- Front wall of a steamer's cabinet; carries the drain tap, thermostat and two lamps.
- Datum: middle of its bottom edge, on the outer face.
- It fills a 546 mm gap between the side panels' corner strips, and reaches the deck 259.8 mm up.
- Legs: 30 mm square, front faces 6 mm behind the datum face, inner sides at x ±264.
- Tap: G1/2 shank (20.96 mm) at x 160, 77.5 up, clamped with 6 kN against an 80 × 80 × 2 mm plate behind. A 100 N shove acts on its lever, up to 57 mm above the shank.
- Thermostat: at x −186, 91 up; 12 mm shaft gasket in the panel's thickness, two M4 screws 28 mm apart on a level line.
- Lamps: M12, x ±60, 98 up.
- Bottom cover: M4 screws from below at x ±150, 13 mm behind the face.
- Wiped with detergent; no visible fixings wanted.
- 2,000 needed yearly.

With no fixings to show, the panel is welded from within. It is 1 mm 304, laser cut and folded. Its side edges turn back 6 mm and land on the legs' front faces. Flanges of 22 mm at top and bottom stiffen it, meet the deck and carry the cover. They are notched round the legs with 0.3 mm to spare.

The panel is 545.4 mm wide, which leaves 0.3 mm at each end of its gap.

All holes are cut in the flat blank: 21.5 mm for the tap, 13.5 for the gasket, 12.4 for each lamp and 4.5 for the thermostat's screws. Two 5.4 mm holes in the bottom flange take clinched M4 nuts, because 1 mm of sheet is too thin for a useful thread.

The sheet needn't be thicker for the tap, since the plate behind spreads its clamping force and the shove.

The model, in CadQuery:

```python
"""Front panel.

The origin is the middle of the outer face, 129.9 mm above the brief's datum; y is up and z points out of the cabinet.
deck_z, body_z, dial_z, lamp_z and tap_z are heights above the table, on which the datum lies at 64.
"""

import cadquery as cq

deck_z = 325
body_w = 600
body_z = 64
deck_t = 1.2
panel_t = 1
fit_gap = 0.3  # at each end of a panel that goes in between legs or other panels
body_h = deck_z - deck_t - body_z
corner_strip = 27  # each side panel wraps round both corners
flange = 22  # inward, at the top and bottom of each panel
leg = 30
leg_inset = 6
leg_x = (body_w - leg) / 2 - leg_inset
nut_inset = 13
nut_hole = 5.4
front_nut_x = 150
dial_x = -186
dial_z = 155
screw_pitch = 28
gasket_d = 12
lamp_x, lamp_z = 60, 162
lamp_thread = 12
tap_x = 160
tap_z = 141.5
shank_hole = 21.5


def channel(width, depth, t, length, plane):
    """Sheet with its face on z = 0 and both edges turned down, folded at an inner radius of one thickness, centred on the plane of its section."""
    x = width / 2
    return (
        cq.Workplane(plane)
        .moveTo(-x, -depth)
        .lineTo(-x, -2 * t)
        .tangentArcPoint((2 * t, 2 * t))
        .lineTo(x - 2 * t, 0)
        .tangentArcPoint((2 * t, -2 * t))
        .lineTo(x, -depth)
        .lineTo(x - t, -depth)
        .lineTo(x - t, -2 * t)
        .tangentArcPoint((-t, t))
        .lineTo(-x + 2 * t, -t)
        .tangentArcPoint((-t, -t))
        .lineTo(-x + t, -depth)
        .close()
        .extrude(length / 2, both=True)
    )


front_w = body_w - 2 * (corner_strip + fit_gap)
dial_screws = [(dial_x + s * screw_pitch / 2, dial_z) for s in (-1, 1)]
front_holes = [
    (dial_x, dial_z, gasket_d + 1.5),
    *[(*at, 4.5) for at in dial_screws],
    *[(s * lamp_x, lamp_z, lamp_thread + 0.4) for s in (-1, 1)],
    (tap_x, tap_z, shank_hole),
]

t, h = panel_t, (body_h - panel_t) / 2
sheet = channel(front_w, leg_inset, t, body_h - 4 * t, "XZ").union(
    channel(body_h, flange, t, front_w - 4 * t, "YZ")
)

leg_notches = (
    cq.Workplane("XY", origin=(0, 0, -leg_inset))
    .rarray(2 * (leg_x - fit_gap) + leg, body_h - t, 2, 2)
    .rect(2 * leg, t)
    .extrude(-flange)
)
nut_holes = (
    cq.Workplane("XZ", origin=(0, -h, 0))
    .pushPoints([(s * front_nut_x, -nut_inset) for s in (-1, 1)])
    .circle(nut_hole / 2)
    .extrude(t / 2, both=True)
)
sheet = sheet.cut(leg_notches).cut(nut_holes)

for x, z, d in front_holes:
    sheet = sheet.cut(
        cq.Workplane("XY")
        .center(x, z - body_z - body_h / 2)
        .circle(d / 2)
        .extrude(-t)
    )

result = sheet
```
